Between the outer feet of a robot gripper, one more suction cup at each end holds the middle of the work from above. An air cylinder lowers it. The cup stands well off the cylinder's axis, so something has to bridge the gap.

- Datum: centre of the cylinder's yoke, x toward the cup.
- Yoke: 81 mm along x, 30 mm across, M5 threads at x ±15, y ±10. Two centring sleeves, 9 mm in diameter, stand 1.9 mm proud at (−15, −10) and (15, 10).
- Cup: on an M25 × 1.5 sleeve at x 127, y 0, clamped by two nuts 32 mm across flats.
- A second cup may be added later at x −127.
- Load: 3 kg of work at 2 g, 59 N at the cup.
- Four a year, in a dusty plant.

The yoke's long side lies along the reach, so a plain straight bar covers all four screws and needs no tab. It measures 310 × 50 × 12 mm and is milled from 6061-T6 plate.

The 50 mm width seats the 32 mm nuts with metal to spare. The work pulls the bar away from the yoke, whose edge therefore gives no support. Bending is greatest at the nearer two screws, 15 mm from the centre: 59 N × 112 mm = 6.6 N m. Their holes and the seat leave about 890 mm³ there, so that is about 7 MPa, and the cup drops less than 0.1 mm.

Both ends have a 26 mm hole. One takes the cup, the other waits for a second. The bar is the same turned end for end, so it can't be fitted the wrong way round.

Two 9 mm seats, 2.1 mm deep, locate it on the centring sleeves.

The part in CadQuery (millimetres):

```python
"""Centre arm, drawn upside down: z = 0 is the face against the yoke, and z points down to the work."""

import cadquery as cq

CLEAR = {3: 3.4, 4: 4.5, 5: 5.5, 6: 6.6, 8: 9, 10: 11}
EDGE = 0.8  # chamfer round both faces and their 26 mm holes
LEAD_IN = 0.4  # chamfer at the mouths of the centring seats
YOKE_SCREWS = [(x, y) for x in (-15, 15) for y in (-10, 10)]
CENTRING = 9
CENTRING_SEAT = 2.1
ARM_T = 12
ARM_W = 50
PLUNGER_HOLE = 26
FOOT_L = 310
CENTRE_CUT = 5
FOOT_HOLE_Y = 127

CENTRE_HOLES = [(s * FOOT_HOLE_Y, 0) for s in (-1, 1)]


def centred(screws):
    """The two opposite screws of a yoke that have a centring sleeve."""
    return [screws[0], screws[-1]]


plate = (
    cq.Workplane("XY")
    .box(FOOT_L, ARM_W, ARM_T, centered=(True, True, False))
    .edges("|Z")
    .chamfer(CENTRE_CUT)
    .faces(">Z")
    .workplane(origin=(0, 0, ARM_T))
    .pushPoints(CENTRE_HOLES)
    .hole(PLUNGER_HOLE)
    .faces("|Z")
    .edges()
    .chamfer(EDGE)
    .faces(">Z")
    .workplane(origin=(0, 0, ARM_T))
    .pushPoints(YOKE_SCREWS)
    .hole(CLEAR[5])
)

seats = (
    cq.Workplane("XY")
    .pushPoints(centred(YOKE_SCREWS))
    .circle(CENTRING / 2)
    .extrude(CENTRING_SEAT)
)

# the seats' mouths are the second smallest circles on the yoke face
result = (
    plate.cut(seats)
    .faces("<Z")
    .edges(cq.selectors.RadiusNthSelector(1))
    .chamfer(LEAD_IN)
)
```
